- Link between a robot's shoulder and elbow, mounted on one side of both. 60 a year.
- Datum: the shoulder axis; x toward the elbow axis at x = 640, y backward, z outward along the axes.
- Shoulder reducer: output face at z = 95, spigot 70 mm, twelve M10 on a 112 mm circle. Its case, 183 mm across, reaches z = 78.
- Elbow reducer: output face at z = 84, spigot 44 mm, nine M8 on a 70 mm circle. Its case, 133 mm across, reaches z = 72.
- Peak torque 1,500 N m at the shoulder, 612 N m at the elbow. Every kilogram loads the shoulder.
- With the elbow folded forward, a 34 mm connector that reaches z = 90 stops at (422, −53).
- Two harness clamps sit at (222, 158) and (520, 117), turned 14° and −24°, at z = 126. Each has two M6 screws 48 mm apart.
- A cap closes each hub on the outside. The caps are 135.6 and 89.6 mm across, centred by their rims, each with one M6 screw on the hub's axis.
- Screws must be reachable from outside.

Low weight against bending and twist calls for a closed box. I cast it in A356 round one sand core, with 7 mm walls, or 5 mm beside the elbow reducer's recess. At x = 200 the section is 112 x 88 mm, with a modulus near 60,000 mm³, so 1,500 N m gives about 25 MPa. A welded box couldn't follow this shape cheaply, and die-casting tools don't pay at 60 a year.

The arm bows backward between its hubs. A straight one, 110 mm wide, would reach y = −55 and run into the folded elbow's connector, whose edge comes to −36.

Each hub has a 14 mm floor against its reducer. Openings of 136 and 90 mm on the outside let a driver reach the screws, and they also carry the core's prints. A 187 mm pocket clears the shoulder reducer's case.

Milling is limited to the seats, hubs, clamp lugs and the gate, from two sides. The lugs' tap holes go right through, so the casting can be screwed to the mill's table by them.

The clamp seats cut into the box. With a plain core, only about 2 mm of wall would be left behind the one at x = 222 and 3 mm behind the other, and a core that shifts could open them. So the core is stepped back along both seats, which leaves 7 mm of wall there too.

CAD program (build123d, mm):

```python
"""Lower arm."""

import math
from bisect import bisect
from functools import cache
from itertools import accumulate
from types import SimpleNamespace as Sizes
from build123d import *

CLEARANCE = {3: 3.4, 4: 4.5, 5: 5.5, 6: 6.6, 8: 9, 10: 11, 12: 13.5, 16: 18}
LEAD_IN, PLAY, DRAFT = 0.5, 0.04, 1
LOWER_ARM = 640
REDUCER = {
    "J2": Sizes(ratio=121, rated=600, peak=1500, y=-50, d=183, flange=28, pilot=152, back=24, motor=42, face=45, output=146, spigot=70, circle=168, screw=8, count=12, out_circle=112, out_screw=10, out_count=12),
    "J3": Sizes(ratio=107, rated=245, peak=612, y=-54, d=133, flange=18, pilot=112, back=30, motor=46, face=30, output=108, spigot=44, circle=123, screw=5, count=12, out_circle=70, out_screw=8, out_count=9),
}
FOOT = 340
ARM_PARTING, ARM_WALL, ARM_FLOOR, ARM_END = 96, 7, 14, -98.5
ARM_ROWS = [(s, a, b, z0, z1, 3.2, ARM_PARTING) for s, a, b, z0, z1 in [
    (10, -72, 76, 72, 134), (80, -34, 104, 66, 142), (140, 8, 126, 62, 146), (200, 36, 148, 60, 148), (285, 54, 164, 59, 149),
    (392, 44, 155, 59, 148), (475, 22, 132, 59, 144), (545, -6, 102, 60, 137), (600, -30, 72, 66, 126), (645, -40, 44, 76, 112)]]
HUB = {"J2": Sizes(x=0, r=100, under=68, top=148, cap=136, pocket=187), "J3": Sizes(x=LOWER_ARM, r=70, under=84, top=126, cap=90, pocket=138)}
CLAMPS = [(222, 158, 14), (520, 117, -24)]  # along, across, angle
CLAMP_LUGS = 48
CLAMP_SEAT = 126


def ring_of(d, count, start=0):
    return [(d / 2 * math.cos(a), d / 2 * math.sin(a)) for a in (math.radians(start + 360 * k / count) for k in range(count))]


def grid_of(dx, dy, nx=2, ny=2, x=0, y=0):
    return [(x + dx * (i - (nx - 1) / 2), y + dy * (j - (ny - 1) / 2)) for i in range(nx) for j in range(ny)]


def spots(frame, points):
    """Places on a frame's XY plane; a screw that stands there points along -z."""
    return [frame * Pos(*p) for p in points]


HERE, FLIP = Location(), Rot(180, 0, 0)
CLAMP_SEATS = [Pos(x, y, CLAMP_SEAT) * Rot(0, 0, a) for x, y, a in CLAMPS]
CLAMP_SCREWS = grid_of(CLAMP_LUGS, 0, 2, 1)
UP = (Align.CENTER, Align.CENTER, Align.MIN)


def block(x0, x1, y0, y1, z0, z1, mode=Mode.ADD):
    with Locations(((x0 + x1) / 2, (y0 + y1) / 2, (z0 + z1) / 2)):
        Box(abs(x1 - x0), abs(y1 - y0), abs(z1 - z0), mode=mode)


def boss(places, d, z0, z1, mode=Mode.ADD):
    with Locations(*[at * Pos(0, 0, (z0 + z1) / 2) for at in places]):
        Cylinder(d / 2, abs(z1 - z0), mode=mode)


def bore(places, d, z0, z1):
    boss(places, d, z0, z1, Mode.SUBTRACT)


def seat(places, d, depth):
    """A bore below each place, with a lead-in at its mouth."""
    bore(places, d, -depth, 0)
    with Locations(*[at * Pos(0, 0, -LEAD_IN) for at in places]):
        Cone(d / 2, d / 2 + LEAD_IN, LEAD_IN, align=UP, mode=Mode.SUBTRACT)


def outline(points, radius=0):
    """A sketch through corners (x, y) or (x, y, radius)."""
    with BuildSketch(mode=Mode.PRIVATE) as sketch:
        with BuildLine():
            Polyline(*[p[:2] for p in points], close=True)
        make_face()
        for p in points:
            if r := (p[2] if len(p) > 2 else radius):
                fillet(sketch.vertices().sort_by_distance((*p[:2], 0))[0], r)
    return sketch.sketch


def rectangle(x0, x1, y0, y1, radius=0):
    return outline([(x0, y0), (x1, y0), (x1, y1), (x0, y1)], radius)


def panel(wide, high, radius=0, x=0, y=0):
    return rectangle(x - wide / 2, x + wide / 2, y - high / 2, y + high / 2, radius)


def prism(sketch, z0, z1, frame=HERE, mode=Mode.ADD, taper=0):
    """Extrudes a sketch on a frame from z0 to z1, narrowing by the taper on its way."""
    way = Plane(frame).z_dir * math.copysign(1, z1 - z0)
    faces = [f if f.normal_at().dot(way) > 0 else -f for f in (frame * Pos(0, 0, z0) * sketch).faces()]
    extrude(faces, abs(z1 - z0), taper=taper, mode=mode)


def turn(points, frame=HERE, mode=Mode.ADD):
    """Revolves a profile of (radius, z) or (radius, z, corner radius) about a frame's z."""
    revolve((frame * Plane.XZ.location * outline(points)).faces(), Axis(frame), mode=mode)


def section(x, y0, y1, z0, z1, n, mid, slope):
    """The outline across X at x: y0 to y1 wide at height mid, z0 to z1 high. n: 2 an ellipse, 6 nearly square. Both halves lean in from mid by slope, the draft."""
    y, half, edges = (y0 + y1) / 2, (y1 - y0) / 2, []
    for high in (z1 - mid, z0 - mid):
        lean = slope * abs(high)
        turns = [k * math.pi / 400 for k in range(401)]
        rise = [abs(math.sin(t)) ** (2 / n) if 0 < k < 400 else 0 for k, t in enumerate(turns)]
        fine = [Vector(x, y + (half - lean * r) * math.copysign(abs(math.cos(t)) ** (2 / n), math.cos(t)), mid + high * r) for t, r in zip(turns, rise)]
        run = [0, *accumulate((b - a).length for a, b in zip(fine, fine[1:]))]
        marks = [(bisect(run, s := run[-1] * k / 12) - 1, s) for k in range(1, 12)]
        points = [fine[0], *(fine[i] + (fine[i + 1] - fine[i]) * ((s - run[i]) / (run[i + 1] - run[i])) for i, s in marks), fine[-1]]
        ways = [Vector(0, -lean, way * high).normalized() * (run[-1] / 12) for way in (1, -1)]
        edges.append(Edge.make_spline(points, ways, parameters=list(range(13)), scale=False))
    return Wire(edges)


def even(rows, count=16):
    """Rows at even steps, on curves that pass through the given ones and never overshoot them."""
    steps = [b[0] - a[0] for a, b in zip(rows, rows[1:])]
    rates = [[(v - u) / h for u, v in zip(a, b)] for a, b, h in zip(rows, rows[1:], steps)]
    slopes = [rates[0], *([2 * p * q / (p + q) if p * q > 0 else 0 for p, q in zip(a, b)] for a, b in zip(rates, rates[1:])), rates[-1]]
    out = []
    for i in range(count):
        s, k = i * sum(steps) / (count - 1), 0
        while k < len(steps) - 1 and s > steps[k]:
            s, k = s - steps[k], k + 1
        t, h = s / steps[k], steps[k]
        out.append([(1 + 2 * t) * (1 - t) ** 2 * a + t * (1 - t) ** 2 * h * p + t * t * (3 - 2 * t) * b + t * t * (t - 1) * h * q for a, b, p, q in zip(rows[k], rows[k + 1], slopes[k], slopes[k + 1])])
    return out


def body(rows, wall=0.0):
    """A smooth solid along X through rows (x, y0, y1, z0, z1, n, mid); with a wall, the room inside it."""
    near = [(rows[max(k - 1, 0)], rows[min(k + 1, len(rows) - 1)]) for k in range(len(rows))]
    rows = [(r[0], *(r[i] + wall * math.hypot(1, (b[i] - a[i]) / (b[0] - a[0])) * (1 if i % 2 else -1) for i in range(1, 5)), *r[5:]) for r, (a, b) in zip(rows, near)]
    return Solid.make_loft([section(*r, math.tan(math.radians(2 * DRAFT))) for r in even(rows)])


def hub_face(joint):
    return REDUCER[joint].face - REDUCER[joint].y


@cache
def arm_outside():
    with BuildPart() as outside:
        add(body(ARM_ROWS))
        for h in HUB.values():
            crown = h.top - ARM_PARTING
            turn([(0, h.under - 3), (h.r - 1, h.under - 3), (h.r, ARM_PARTING), (h.r - 2, ARM_PARTING + 0.55 * crown, 0.9 * crown), (h.cap / 2 + 2, h.top), (0, h.top)], Pos(h.x, 0))
        for at in CLAMP_SEATS:
            for lug in spots(at, CLAMP_SCREWS):
                turn([(0, -44), (10, -44), (12, ARM_PARTING - CLAMP_SEAT), (10, 3), (0, 3)], lug)
    return outside.part


@cache
def arm_room():
    """The core, with a print at each hub."""
    with BuildPart() as room:
        add(body(ARM_ROWS, ARM_WALL))
        for joint, h in HUB.items():
            floor = hub_face(joint) + ARM_FLOOR + 2
            boss([Pos(h.x, 0)], h.pocket + 2 * ARM_WALL, 0, floor, Mode.SUBTRACT)
            turn([(0, floor), (h.r - 12, floor), (h.r - 12, floor + 8), (h.cap / 2 - 3, h.top - 9), (h.cap / 2 - 3, h.top + 25), (0, h.top + 25)], Pos(h.x, 0))
        for at in CLAMP_SEATS:  # stands back, so that the milled seats keep a full wall
            prism(panel(CLAMP_LUGS + 28 + 2 * ARM_WALL, 28 + 2 * ARM_WALL, 9 + ARM_WALL), -ARM_WALL, 30, at, Mode.SUBTRACT)
    return room.part


@cache
def make_lower_arm():
    with BuildPart() as arm:
        add(arm_outside())
        add(arm_room(), mode=Mode.SUBTRACT)
        block(-FOOT, ARM_END, -FOOT, FOOT, 0, FOOT, Mode.SUBTRACT)  # where the gate is milled off
        for joint, h in HUB.items():
            r, at, face = REDUCER[joint], Pos(h.x, 0), hub_face(joint)
            bore([at], h.pocket if joint == "J2" else 2 * h.r + 2, 0, face)
            seat([at * Pos(0, 0, face) * FLIP], r.spigot + PLAY, 4)
            bore([at], h.cap, face + ARM_FLOOR, h.top + 10)
            bore(spots(at, ring_of(r.out_circle, r.out_count)), CLEARANCE[r.out_screw], face, face + ARM_FLOOR)
            bore([at], 6, face, face + ARM_FLOOR)
        for at in CLAMP_SEATS:
            prism(panel(CLAMP_LUGS + 28, 28, 9), 0, 30, at, Mode.SUBTRACT)
            bore(spots(at, CLAMP_SCREWS), 6, -16, 0)
            bore(spots(at, CLAMP_SCREWS), 5, -60, 0)  # the tap holes go through, and hold the casting on the mill
    return arm.part


result = make_lower_arm()
```
